- Closes the narrow end of a wafer stepper's service bay, which holds chiller and air handler. Both are reached from the bay's long sides, never from this end.
- Datum: the left post's outer edge, the underside of the bay's floor plate, and the plane in which the ends of posts, floor and roof lie.
- Two mild steel posts stand at 0 to 70 and 435 to 505 across.
- The floor plate's edge shows from height 0 to 12, the roof plate's from 1777 to 1787.
- A removable side panel stands on the right of the frame, from 505 to 530 across. Its end should be hidden, and nothing may stand out past its face.
- An emergency stop button sits 120 across at height 1292, which is 1400 above the room's floor. It has a 22 mm thread, 12 long, and a 6 mm nut behind.
- The air handler's casing begins 70 behind the datum plane.
- Clean room; only hands load it. 40 a year.

Nobody needs to pass this end, so the panel is welded to the two posts and needs no screws, flanges or hinges. It is a flat laser-cut blank of DC01, 2 thick, powder-coated after welding. DC01 welds readily to the steel posts.

It measures 530 x 1787. The height covers the raw edges of floor and roof plate. The width runs 25 past the right post and so hides the side panel's end, while ending level with its face. That panel can still be drawn off sideways.

Bent edges would add little: the posts leave only 365 of free width between them, and floor and roof back the ends.

The one opening is a 22.3 hole for the stop button, 0.3 wider than its thread. It lies 50 inside the left post's inner edge, which leaves room for the nut. Sheet and nut together take 8 of the 12 mm of thread. The corners are rounded by 3, as people walk past them.

The model, in OpenSCAD:

```openscad
// Bay end panel. The brief's datum lies at x = 1100, y = -620, z = 108; y runs into the bay, and z = 0 is the room's floor.

$fn = 96;

SHEET = 2;
STOP_HOLE = 22.3;
BAY_X = [1100, 1630];  // left post's outer edge and side panel's face
BAY_Y = [-620, 998];
BAY_Z = [120, 1885];
STOP_BUTTON_AT = [1220, 1400];  // x, z

module oblong(u0, u1, v0, v1, r) {
    translate([u0, v0])
        offset(r = r) offset(delta = -r)
            square([u1 - u0, v1 - v0]);
}

module bay_end_panel() {
    translate([0, BAY_Y[0], 0])
        rotate([90, 0, 0])
            linear_extrude(SHEET)
                difference() {
                    oblong(BAY_X[0], BAY_X[1], BAY_Z[0] - 12, BAY_Z[1] + 10, 3);
                    translate(STOP_BUTTON_AT) circle(d = STOP_HOLE);
                }
}

bay_end_panel();
```
